- The pulldown bar is parked under the front of the top beam, and this part holds it there.
- Datum: the axis of the parked bar, at mid-machine. "Behind" means toward the tower.
- Bar: 26 mm across, 55 N with its fittings. A swivel and collars take up 29 mm either side of the middle.
- Beam: 50 mm wide steel box. Its flat top is 170 mm above the datum and runs back from just ahead of it.
- A pulley bolt crosses the beam 128 mm behind and 107 mm above the datum. Its threaded end reaches 46 mm from mid-machine.
- A standing user lifts the bar out upward and toward himself, and lays it back without looking.
- Parking only; nobody is meant to hang on it.
- Indoors. 2,000 needed a year.

One bent 10 mm rod of S355 makes both hooks and the piece that joins them. It lies across the beam's top, where it is welded, and is powder-coated with the beam. Two separate hooks would have to be aligned with each other in the weld.

The hooks stand 96 mm apart, which leaves 14 mm between each and the collars. Their bends have an inside radius of 13 mm, to fit the bar. The same radius serves all the bends, so one former does.

The legs lean back 33° and pass beside the beam, ahead of the pulley bolt. The 40 mm tips lean 30° toward the user, which opens a wide mouth and guides the bar in.

The cross piece lies 135 mm behind the bar, so each leg sees 27.5 N × 135 mm / 98 mm³ = 38 MPa. A person of 70 kg hanging on would bring it to over 450 MPa and bend it.

The part in OpenSCAD (millimetres):

```openscad
// Bar hook.

$fn = 96;

HEIGHT = 2083;
LAT_Z = 1913;
HANDLE = 26;
HOOK_WIRE = 10;
HOOK_HALF = 48;
HOOK_LEAN = 33;
HOOK_TIP_LEAN = 30;
HOOK_TIP = 40;

eps = 0.01;

radius = (HANDLE + HOOK_WIRE) / 2;
reach = HEIGHT + HOOK_WIRE / 2 - LAT_Z;
// Height of the cross piece, measured along the leaning legs
leg = (reach + radius * sin(HOOK_LEAN)) / cos(HOOK_LEAN);

module wire(length) {
    cylinder(h = length, d = HOOK_WIRE);
}

module bend(angle) {
    rotate_extrude(angle = angle)
        translate([radius, 0])
            circle(d = HOOK_WIRE);
}

// One hook round a bar at the origin, with its tip
module hook() {
    translate([HOOK_HALF, 0, 0]) {
        rotate([90, 0, 90])
            rotate(180 + HOOK_TIP_LEAN)
                bend(180 - HOOK_LEAN - HOOK_TIP_LEAN);
        rotate([HOOK_TIP_LEAN, 0, 0])
            translate([0, -radius, -eps])
                wire(HOOK_TIP + eps);
    }
}

// One leg and the bend that leads into the cross piece
module side_leg() {
    translate([HOOK_HALF, radius, -eps])
        wire(leg - radius + 2 * eps);
    translate([HOOK_HALF - radius, radius, leg - radius])
        rotate([90, 0, 0])
            bend(90);
}

module cross_piece() {
    length = 2 * (HOOK_HALF - radius + eps);
    translate([-length / 2, radius, leg])
        rotate([0, 90, 0])
            wire(length);
}

// Two hooks, joined by a cross piece that lies at reach along Z
module bar_hook() {
    union() {
        for (m = [0, 1])
            mirror([m, 0, 0]) {
                hook();
                rotate([-HOOK_LEAN, 0, 0])
                    side_leg();
            }
        rotate([-HOOK_LEAN, 0, 0])
            cross_piece();
    }
}

bar_hook();
```
